This is the lower half of a table-top air pump box, and carries everything inside. Datum: middle of the underside, front at -Y, in mm. The pump's axis runs along X at y -3, z 20.5. Its head is 34 across, and its rubber mount's 3 mm lugs have 6 mm holes at (-44.5, -26.5) and (-44.5, 20.5). Three 13 mm square solenoids centre on x 30.5, z 20.5, at y 4, -10 and -31; their strap lies at z 29, with screws at x 34, y 14.5, -20.5 and -41.5. The air cross that joins them, 5.6 mm square and 19.6 long, lies along Y on two rests and centres on (58.8, -3, 20.5). The 68 x 37 x 19 battery centres on (-4, 35.5); its strap's screws are at (-42, 41.5) and (34, 41.5), z 23.2. The board's underside is at z 44.4, with screws at (-32, -33), (46, -20.5), (46, 21) and (-46, 33). In front at z 20.5 sit an M10 air socket with a 14 mm hexagon (x -18), an M8 jack (x -37) and a 19.2 x 12.9 switch (x 12). The pump needs cooling air; four feet, glued on at (±38, ±30), hold the underside 3 mm off the table. A lid closes the box, with four screws at (±53, ±43); 30,000 a year.

Eleven screw points, cradles and front openings in one piece mean an injection moulding, in ABS. The tray is 135 x 115 mm with 2.2 mm walls and 1° of draft. Its seam is at 36 mm, so the fittings in front sit wholly in this half while pump and leads stay within reach.

Each screw point is a post about 6 mm across with a 2.3 mm pilot for a 2.9 mm thread-forming screw. Left solid below their pilots, the posts would put up to 6.7 mm of ABS on a 2.2 mm floor, which would sink and hold voids. So each is cored from below with a 3 mm hole, which widens downward with the post and leaves a wall of 1.5 mm. It runs into the pilot 11 mm down, clear of the screw's tip. The mould's two pins locate in each other there, so even the 33 mm pins under the board's posts are held at both ends. One hole reaches 0.1 mm under the foot at (-38, -30), which still glues down. The board's posts rise past the seam to 44.4 mm, so the board is wired before the lid goes on. Low ribs cradle the solenoids and fence in the battery, and crossed ribs carry the pump mount's lugs.

One slide forms the three front holes. It also forms a wall 2 mm high round the air socket's hexagon, which keeps the socket from turning when the hose is tightened.

Eight slots of 20 x 2 mm let air in under the pump. Four wells, open from below, take the lid's screws out of sight.

The part in CadQuery (millimetres):

```python
"""Lower shell."""

import math
import cadquery as cq

DRAFT = 1
TAPER = math.tan(math.radians(DRAFT))
UNIT_L = 135
UNIT_W = 115
UNIT_R = 24
EDGE_R = 6
SPLIT_Z, WALL, LIP_H, RIB, RIB_SPAN = 36, 2.2, 1.5, 1.5, 12
VENTS = 8
VENT_PITCH = 6
VENT_W = 2
VENT_L = 20
SHELL_SCREWS, WELL_D = (106, 86), 6.2
SCREW_L = 9.5
PILOT_D = 2.3
CLEAR_D = 3.3
BOSS_D = 6
CORE_D = 3
WASHER_T = 0.8
AIR_Z, AIR_Y, AIR_PITCH, VENT_VALVE_Y, LINK_TUBE_L = 20.5, -3, 14, -31, 13
PUMP_X = 7.5
HEAD_L = 30
MOUNT_X = -44.5
LUG_Y = 23.5
LUG_T = 3
LUG_SQUEEZE = 0.5
SOLENOID_W, SOLENOID_HEAD_L, SOLENOID_COIL_L, CLAMP_GAP = 13, 7, 13, 10.5
CROSS_HUB = 5.6
CROSS_STUB = 2.5
PACK_X, PACK_Y, PACK_L, PACK_W, PACK_H, PACK_PLAY, PACK_STOP, PACK_PLATE_Y = -4, 35.5, 68, 37, 19, 0.5, 8, 41.5
PLATE_T = 2
PAD_GAP = 2
SOCKET_X, JACK_X, SWITCH_X = -18, -37, 12
SOCKET_AF = 14
SOCKET_THREAD = 10
KEEPER_H = 2
JACK_THREAD, SWITCH_CUT = 8, (19.2, 12.9)  # the panel cut-outs of a 5.5 x 2.1 jack and a 21 x 15 rocker
BOARD_T = 1.6
BOARD_TOP = 46
BOARD_SCREWS = [(-32, -33), (46, -20.5), (46, 21), (-46, 33)]


def turned(points):
    """A body of revolution about Z from (r, z) corners."""
    return cq.Workplane("XZ").polyline(points).close().revolve(360, (0, 0, 0), (0, 1, 0))


def at(places, body):
    """Copies of a body at (x, y) places."""
    return cq.Workplane("XY").pushPoints(places).eachpoint(lambda loc: body.val().moved(loc))


corners = lambda size: [(x * size[0] / 2, y * size[1] / 2) for x in (-1, 1) for y in (-1, 1)]
AIR_YS = [AIR_Y + side * AIR_PITCH / 2 for side in (-1, 1)]  # the pump's outlet and inlet
SOLENOID_X = PUMP_X + LINK_TUBE_L
CLAMP_X = SOLENOID_X + SOLENOID_HEAD_L + SOLENOID_COIL_L / 2
SOLENOID_L = SOLENOID_HEAD_L + SOLENOID_COIL_L
CLAMP_YS = [AIR_YS[1] + CLAMP_GAP, AIR_YS[0] - CLAMP_GAP, VENT_VALVE_Y - CLAMP_GAP]
CROSS = (SOLENOID_X + SOLENOID_L + LINK_TUBE_L + CROSS_STUB + CROSS_HUB / 2, AIR_Y, AIR_Z)
BOARD_Z = BOARD_TOP - BOARD_T
PACK_SPAN = PACK_L + BOSS_D + 2
VENT_ROW = [VENT_PITCH * (k - (VENTS - 1) / 2) for k in range(VENTS)]
PACK_PLATE_Z, VALVE_PLATE_Z = WALL + PACK_H + PAD_GAP, AIR_Z + SOLENOID_W / 2 + PAD_GAP
POSTS = [
    *(((MOUNT_X, AIR_Y + side * LUG_Y), AIR_Z + LUG_T / 2 - LUG_SQUEEZE, WASHER_T) for side in (-1, 1)),
    *(((PACK_X + side * PACK_SPAN / 2, PACK_PLATE_Y), PACK_PLATE_Z, PLATE_T) for side in (-1, 1)),
    *(((CLAMP_X, y), VALVE_PLATE_Z, PLATE_T) for y in CLAMP_YS),
    *((place, BOARD_Z, BOARD_T) for place in BOARD_SCREWS),
]


def on_front(x):
    """A place on the front wall, Z outward."""
    return cq.Location((x, -UNIT_W / 2 + (SPLIT_Z - AIR_Z) * TAPER, AIR_Z), (90 + DRAFT, 0, 0))


def outline(inset):
    """The unit's rounded outline, moved inward by inset."""
    return cq.Sketch().rect(UNIT_L - 2 * inset, UNIT_W - 2 * inset).vertices().fillet(UNIT_R - inset)


def shell_form(height, inset):
    """From the seam up (or down) by height."""
    rise = height - math.copysign(inset, height)
    end = outline(inset + abs(rise) * TAPER).moved(cq.Location((0, 0, rise)))
    return (
        cq.Workplane("XY", origin=(0, 0, SPLIT_Z))
        .placeSketch(outline(inset), end)
        .loft()
        .faces(">Z" if height > 0 else "<Z")
        .edges()
        .fillet(EDGE_R - inset)
    )


def seam_form(inset, height):
    return cq.Workplane("XY", origin=(0, 0, SPLIT_Z)).placeSketch(outline(inset)).extrude(height)


def peg(d, top, root):
    """d across at the height top, with draft toward its root."""
    return turned([(0, top), (d / 2, top), (d / 2 + abs(top - root) * TAPER * 0.6, root), (0, root)])


def pilot(top, depth):
    lead = math.copysign(0.5, depth)
    return turned([(0, top), (PILOT_D / 2 + 0.4, top), (PILOT_D / 2 + 0.04, top - lead), (PILOT_D / 2 - 0.05, top - depth), (0, top - depth)])


def rib(length, top):
    depth = top - (WALL - 0.5)
    spread = 2 * depth * math.tan(math.radians(DRAFT * 0.6))
    return (
        cq.Workplane("XY", origin=(0, 0, top))
        .rect(length, RIB - 0.2)
        .workplane(offset=-depth)
        .rect(length + spread, RIB - 0.2 + spread)
        .loft()
    )


def front_holes():
    return (
        cq.Workplane("XZ", origin=(0, -UNIT_W / 2 - 1, 0))
        .moveTo(SOCKET_X, AIR_Z)
        .circle(SOCKET_THREAD / 2 + 0.15)
        .moveTo(JACK_X, AIR_Z)
        .circle(JACK_THREAD / 2 + 0.15)
        .moveTo(SWITCH_X, AIR_Z + 0.05)
        .rect(*SWITCH_CUT)
        .extrude(-WALL - 2)
    )


def hexagon(across, height, draft):
    """A hexagonal prism, across its flats at the base, that widens upward by draft."""
    spread = 2 * height * math.tan(math.radians(draft))
    flat = math.cos(math.radians(30))
    return (
        cq.Workplane("XY")
        .polygon(6, across / flat)
        .workplane(offset=height)
        .polygon(6, (across + spread) / flat)
        .loft()
    )


def socket_keeper():
    """A low wall round the air socket's hexagon, which takes the union nut's torque."""
    return (
        cq.Workplane("XY", origin=(0, 0, -1))
        .circle(SOCKET_AF / 2 + 3)
        .extrude(KEEPER_H + 1, taper=3 * DRAFT)
        .cut(hexagon(SOCKET_AF + 0.2, KEEPER_H, 2 * DRAFT))
    )


seat = AIR_Z - SOLENOID_W / 2
shell = (
    shell_form(-SPLIT_Z, 0)
    .union(seam_form(WALL - 1, LIP_H))
    .union(socket_keeper().val().moved(on_front(SOCKET_X)))
    .cut(shell_form(-SPLIT_Z, WALL))
    .cut(seam_form(WALL, LIP_H))
)

for turn in (0, 90):  # the pump mount's lugs rest on these
    lug_rib = rib(RIB_SPAN, AIR_Z - LUG_T / 2).rotate((0, 0, 0), (0, 0, 1), turn)
    shell = shell.union(at([place for place, _, _ in POSTS[:2]], lug_rib))

shell = shell.union(
    at([(PACK_X, PACK_Y - PACK_W / 2 - RIB / 2 - PACK_PLAY)], rib(PACK_L * 0.85, WALL + PACK_H * 0.6))
).union(
    at(
        [(PACK_X + side * (PACK_L / 2 + PACK_PLAY + PACK_STOP / 2), PACK_PLATE_Y) for side in (-1, 1)],
        rib(PACK_STOP, WALL + PACK_H * 0.6),
    )
)

for y, width in ((AIR_Y, AIR_PITCH + SOLENOID_W), (VENT_VALVE_Y, SOLENOID_W)):  # the solenoids' cradles
    cradle = rib(width - 3, seat).rotate((0, 0, 0), (0, 0, 1), 90)
    shell = shell.union(at([(CLAMP_X + side * 4.5, y) for side in (-1, 1)], cradle))
    shell = shell.union(
        at(
            [(CLAMP_X, y + side * (width + RIB + 0.6) / 2) for side in (-1, 1)],
            rib(SOLENOID_COIL_L - 3, seat + 4),
        )
    )

shell = shell.union(at([(CROSS[0], y) for y in AIR_YS], rib(CROSS_HUB, AIR_Z - CROSS_HUB / 2)))

for place, top, _ in POSTS:
    shell = (
        shell.union(at([place], peg(BOSS_D - 0.2, top, 1)))
        .cut(at([place], pilot(top, SCREW_L + 2)))
        .cut(at([place], peg(CORE_D, top - SCREW_L - 1.5, 0)))  # cored from below into the pilot, so that the post's wall stays even
    )

screws = corners(SHELL_SCREWS)
clearance = cq.Workplane("XY", origin=(0, 0, SPLIT_Z)).circle(CLEAR_D / 2).extrude(-2 * WALL)
shell = (
    shell.union(at(screws, peg(WELL_D + 3, SPLIT_Z, 1)))
    .cut(at(screws, peg(WELL_D, SPLIT_Z - WALL, 0)))
    .cut(at(screws, clearance))
    .cut(front_holes())
)

# cooling air and the pump's breath come in under the pump
vents = (
    cq.Workplane("XY")
    .pushPoints([(PUMP_X - HEAD_L / 2 + x, AIR_Y) for x in VENT_ROW])
    .slot2D(VENT_L, VENT_W, 90)
    .extrude(WALL, taper=2 * DRAFT)
)
shell = shell.cut(vents)

result = shell
```
